- In a short circuit the current throws contact fingers off their fixed pad. This part uses the same current to pull them back on.
- Datum: the pad side of the fixed copper bar, on its middle line.
- Bar: 16 mm wide, 4 mm thick. Its pad stands 1.5 mm proud.
- Fingers: two. Each carries a steel armature; its face, 8.3 to 13 mm from the middle and 14.5 mm long, lies 2 mm ahead of the datum.
- Fault: 20 kA peak, 60 Hz. About 60 N pushes each finger off; its spring gives 8.6 N.
- Housing: two sloped rests, 12 mm behind the datum, start 6.5 mm either side of the middle and back the part over 11 mm of its length. They take the closing blow, about 1.6 kN. The chamber is 27.9 mm wide.
- A nylon shield covers the ends facing the armatures. Its barbs reach back to the rests' plane and need something to catch on.
- 12,000 a year.

A steel U round the bar carries the flux of the fault current, and its two legs each face one armature. Each finger needs at least 60 - 8.6 = 51 N. The leg and armature overlap by about 4.75 x 13 = 62 mm². At an estimated 1.61 T that pulls with 64 N, still to be tested.

The legs end level with the bar's face, 1.5 mm behind the pad's, so the pads always touch first. The U is 27 mm wide, just inside the chamber, with legs 5.4 mm and a back 6 mm thick.

It is a stack of 0.65 mm electrical steel laminations that interlock in the die. In solid steel, eddy currents would hold the flux back while the fault rises. Nickel plating follows, and the legs are brazed to the bar's edges.

The back lies on the housing's rests with about 85 mm², so the blow presses with 1,600 / 85 = 19 MPa. Steps of 2 x 2 mm at the rear corners take the shield's barbs and keep them out of that contact.

The model, in build123d:

```python
"""Contact yoke. A laminated U round the nose of a contact bar. Its legs end flush with the bar, behind the pad. The datum, the bar's pad side, is at y = 10; y grows toward the housing's rests, and z runs along the bar"""

from build123d import *

HEAD_W = 14
PAD_T = 1.5
ARMATURE_ALONG = (16.5, 31)
CLAMP_W, CLAMP_BACK, CLAMP_STEP, CLAMP_RELIEF, CLAMP_ALONG = 27, 6, 2, 2, (ARMATURE_ALONG[0], 29.5)
NOSE_W = 16
BAR_T = 4
CLAMP_FACE = HEAD_W / 2 + 2 * PAD_T
CLAMP_HEEL = CLAMP_FACE + BAR_T + CLAMP_RELIEF + CLAMP_BACK
BRAZE_GAP = 0.1


def outline(*corners):
    """A polygon through (x, y), or (x, y, radius) where the corner is rounded."""
    if sum(a[0] * b[1] - a[1] * b[0] for a, b in zip(corners, corners[1:] + corners[:1])) < 0:
        corners = corners[::-1]
    with BuildSketch() as sketch:
        Polygon(*[corner[:2] for corner in corners], align=None)
        for x, y, radius in (corner for corner in corners if len(corner) == 3):
            fillet(sketch.vertices().sort_by_distance((x, y, 0))[0], radius)
    return sketch.sketch


def both_sides(*corners):
    """The corners of a right half, followed by their mirror images."""
    return (*corners, *[(-x, *rest) for x, *rest in corners[::-1] if x])


def pad(sketch, start, end, along="z", draft=0, mode=Mode.ADD):
    """Extrudes a sketch from start to end, narrowing by the draft. Along x the sketch is (y, z), along y it is (x, z)."""
    plane, way = {"x": (Plane.YZ, 1), "y": (Plane.XZ, -1), "z": (Plane.XY, 1)}[along]
    with BuildPart() as feature:
        extrude(sketch, amount=abs(end - start), dir=(0, 0, 1), taper=draft)
        if way * (end - start) < 0:
            mirror(about=Plane.XY, mode=Mode.REPLACE)
    add(plane.offset(way * start).location * feature.part, mode=mode)


inside, outside, x, y = (NOSE_W + BRAZE_GAP) / 2, CLAMP_W / 2, CLAMP_W / 2 - CLAMP_STEP, CLAMP_HEEL - CLAMP_STEP
leg = (inside, CLAMP_HEEL - CLAMP_BACK, 1.5), (inside, CLAMP_FACE, 0.3), (outside, CLAMP_FACE, 0.3)
step = (outside, y, 0.3), (x, y, 0.3), (x, CLAMP_HEEL, 1)
with BuildPart() as yoke:
    pad(outline(*both_sides(*leg, *step)), *CLAMP_ALONG)

result = yoke.part
```
